In the shoulder joints of a robot, 240 times a year, this part holds a frameless motor to a strain wave reducer and fastens both in the arm. From the reducer's output face as z 0, the reducer's fixed ring ends at z -42, 142 mm across with a 114 mm bore, where its thin diaphragm begins 2.5 mm inside; eight M5 screws on a 132 mm circle, clamping with about 10 kN each, pass ring and part into the arm, which leaves a 94 mm bore for the motor, and carry 360 N m. The part takes a stator 76 mm across and 40 mm long with its lead at 45 degrees, a 42 by 7 mm shaft bearing and a 37 by 4 mm grease seal, and at the rear a 90 mm bearing plate with three M3 on an 83 mm circle; the motor's air gap is 0.5 mm.

An air gap of 0.5 mm leaves little for runout, so the stator's bore and the bearing's seat must share one axis. I turn the part from 6061 bar and cut both in one chucking. Aluminium also leads the motor's heat into the arm.

A 5 mm flange, 142 mm across, lies between reducer and arm. The torque needs 360 / 0.066 = 5.5 kN of grip there, and eight screws at 10 kN and a friction of 0.15 give 12 kN. A spigot centres the housing in the reducer's ring. It is only 1.5 mm long, which keeps it 1 mm off the diaphragm.

Behind the flange the barrel is 90 mm across with a 7 mm wall, wide enough for the rear M3 threads. The bearing seats against a shoulder, with the seal's pocket in front of it on the grease side. A 9 mm slot at the rear lets the stator's lead out. Two M4 threads in the flange hold reducer and motor together until the joint is fitted.

The model, in CadQuery:

```python
"""Motor housing 32."""

import math
import cadquery as cq

PITCH = {2.5: 0.45, 3: 0.5, 4: 0.7, 5: 0.8, 6: 1, 8: 1.25, 10: 1.5, 12: 1.75, 16: 2}
TAP_DRILL = {2.5: 2.05, 3: 2.5, 4: 3.3, 5: 4.2, 6: 5, 8: 6.8, 10: 8.5, 12: 10.2, 16: 14}
CLEAR = {2.5: 2.9, 3: 3.4, 4: 4.5, 5: 5.5, 6: 6.6, 8: 9, 10: 11, 12: 13.5, 16: 17.5}
SLIP = 0.02
HOUSING_FLANGE = 5
SPIGOT = 1.5
SEAL_W = 4
STATOR_ROOM, SEAL_ROOM = 0.5, 0.5  # from the brake plate to the stator; from the front bearing to the seal
LEADS = {"motor": 45}  # where the leads pass the board's rim
LEAD_SLOT = 9
LEAD_SLOT_DEPTH = 7
BOLTS = 8
PLATE_BOLTS_AT = 75

stator_r, housing_r, pillar_r, seal_r = 38, 45, 41.5, 18.5
bearing = (30, 42, 7)
motor_l, height = 40, 42
ring_r, ring_bolt_r, pilot_r = 71, 66, 57
screw = 5
keeper = min(screw, 4)  # two screws that hold the module together off the robot

back = -height
flange_seat = back - HOUSING_FLANGE
seal = back + 2 + SEAL_ROOM
stator = back - 5.5
rear = stator - motor_l - STATOR_ROOM - SPIGOT


def chamfered(points):
    """A profile's corners (r, z); a third number breaks that corner."""
    out = []
    for before, p, after in zip(points[-1:] + points[:-1], points, points[1:] + points[:1]):
        if len(p) > 2:
            for q in (before, after):
                t = p[2] / math.dist(p[:2], q[:2])
                out.append((p[0] + (q[0] - p[0]) * t, p[1] + (q[1] - p[1]) * t))
        else:
            out.append(p)
    return out


# Its spigot centres the reducer's rigid outer ring, and stays 1 mm clear of the diaphragm.
journal, seat, width = bearing[0] / 2, bearing[1] / 2 + SLIP, bearing[2]
pilot, nose, bore = pilot_r - SLIP, seat + 2.5, stator_r + SLIP
profile = [
    (journal + 1, back + 8),
    (nose, back + 8, 0.5),
    (nose, back + SPIGOT),
    (pilot, back + SPIGOT, 0.3),
    (pilot, back),
    (ring_r, back, 0.3),
    (ring_r, flange_seat, 0.5),
    (housing_r, flange_seat),
    (housing_r, rear, 0.5),
    (bore, rear, 0.5),
    (bore, stator),
    (bore - 2, stator),
    (bore - 2, back + 2 - width),
    (seat, back + 2 - width, 0.5),
    (seat, back + 2),
    (seal_r, back + 2, 0.5),
    (seal_r, seal + SEAL_W),
    (journal + 1, seal + SEAL_W),
]
housing = cq.Workplane("XZ").polyline(chamfered(profile)).close().revolve(360, (0, 0), (0, 1))

# lead slot
x0, x1 = stator_r - 1, housing_r + 5
lead_slot = (
    cq.Workplane("XY", origin=(0, 0, rear))
    .center((x0 + x1) / 2, 0)
    .slot2D(x1 - x0 + LEAD_SLOT, LEAD_SLOT)
    .extrude(LEAD_SLOT_DEPTH)
    .rotate((0, 0, 0), (0, 0, 1), LEADS["motor"])
)
housing = housing.cut(lead_slot)

# bolts and keepers, through the flange
flange = cq.Workplane("XY", origin=(0, 0, back))
bolts = flange.polarArray(ring_bolt_r, 180 / BOLTS, 360, BOLTS).circle(CLEAR[screw] / 2).extrude(-HOUSING_FLANGE)
keepers = flange.pushPoints([(ring_bolt_r, 0), (-ring_bolt_r, 0)]).circle(keeper / 2).extrude(-HOUSING_FLANGE)
housing = housing.cut(bolts).cut(keepers)

# tapped holes for the brake plate, each with a deeper core hole
d, depth = 3, 7.5
core, deep = TAP_DRILL[d] / 2, depth + 3 * PITCH[d]
bit = (
    cq.Workplane("XZ", origin=(pillar_r, 0, rear))
    .polyline([(0, 0), (d / 2, 0), (d / 2, depth), (core, depth), (core, deep), (0, deep + 0.6 * core)])
    .close()
    .revolve(360, (0, 0), (0, 1))
)
for k in range(3):
    housing = housing.cut(bit.rotate((0, 0, 0), (0, 0, 1), PLATE_BOLTS_AT + 120 * k))

result = housing
```
